A guide disc on a therapy platform turns by 15 degrees either way on a spindle in a bronze bush. This part keeps the spindle from lifting out.

- Spindle: 25 mm, with an M8 thread 18 mm deep in its lower end, which stands 0.2 mm proud of the bush.
- Bush: 25 mm bore, 38 mm outside, with 0.5 mm chamfers.
- It must turn with the spindle without gripping the bush.
- It is fitted from below, along the spindle's axis, through a 40 mm hole in a 6 mm plate. The hole's axis is 21 degrees off the spindle's, and the two cross in the plate's upper face.
- Load: in use the disc is pressed down. Only transport and handling pull on this part, with the 2 kg of disc and spindle.
- 150 a year.

The way in sets the largest size. Seen along the spindle, the slanted hole is 40 x cos 21 = 37.3 mm high, and the plate's thickness takes 6 x sin 21 = 2.2 mm from one side. That leaves 37.3 / 2 - 2.2 = 16.5 mm beside the axis, so a 32 mm disc just passes.

That diameter still overlaps the bush from its chamfer at 13 mm radius out to 16 mm, ample for 20 N and some handling. The screw clamps the disc to the spindle's end, and the 0.2 mm by which the spindle stands proud becomes the running clearance.

It is laser-cut from 5 mm S235, tumbled and zinc plated, with a 9 mm hole for M8. At that thickness an M8 x 20 screw puts 15 mm into the 18 mm thread and cannot bottom.

The model, in build123d:

```python
"""Retainer."""

import math
from build123d import *

X, Y, Z = Vector(1, 0, 0), Vector(0, 1, 0), Vector(0, 0, 1)
PITCH = {3: 0.5, 4: 0.7, 5: 0.8, 6: 1, 8: 1.25, 10: 1.5, 12: 1.75}
CLEAR = {3: 3.4, 4: 4.5, 5: 5.5, 6: 6.6, 8: 9, 10: 11}


def tan(a): return math.tan(math.radians(a))


RETAINER = (32, 5)


def stand(at, way, across=None):
    """The place of a piece whose own z points along way."""
    way = Vector(way).normalized()
    across = Vector(across) if across is not None else (X if abs(way.X) < 0.9 else Y)
    return Plane(at, x_dir=across - way * across.dot(way), z_dir=way).location


def turned(*profile):
    """The solid that an outline of (radius, z) gives about Z."""
    with BuildPart() as p:
        with BuildSketch(Plane.XZ):
            with BuildLine():
                Polyline(*profile, close=True)
            make_face()
        revolve(axis=Axis.Z)
    return p.part


def drill(bores):
    """Cuts the holes into the piece that is being built."""
    tools = []
    for b in bores:
        r = b.d / 2
        mouth = [(0, 0), (b.sink / 2, 0), (r, b.sink / 2 - r)] if b.sink else [(0, 0), (r, 0)]
        floor = [(r, b.deep), (0, b.deep + r * tan(31) * (b.kind == "pilot"))]
        if b.kind == "blind":
            core, end = (b.d - PITCH[b.d]) / 2, b.deep + 3 * PITCH[b.d]
            floor = [(r, b.deep), (core, b.deep), (core, end), (0, end + core * tan(31))]
        tools.append(stand(b.at, b.way) * turned(*mouth, *floor))
    if tools:
        add(tools, mode=Mode.SUBTRACT)


def annulus(outer, inner):
    with BuildSketch() as s:
        Circle(outer / 2)
        if inner:
            Circle(inner / 2, mode=Mode.SUBTRACT)
    return s.sketch


outline = annulus(RETAINER[0], CLEAR[8])
t = RETAINER[1]
bores = ()

with BuildPart() as p:
    extrude(outline, t, dir=Z)
    drill(bores)

result = p.part
```
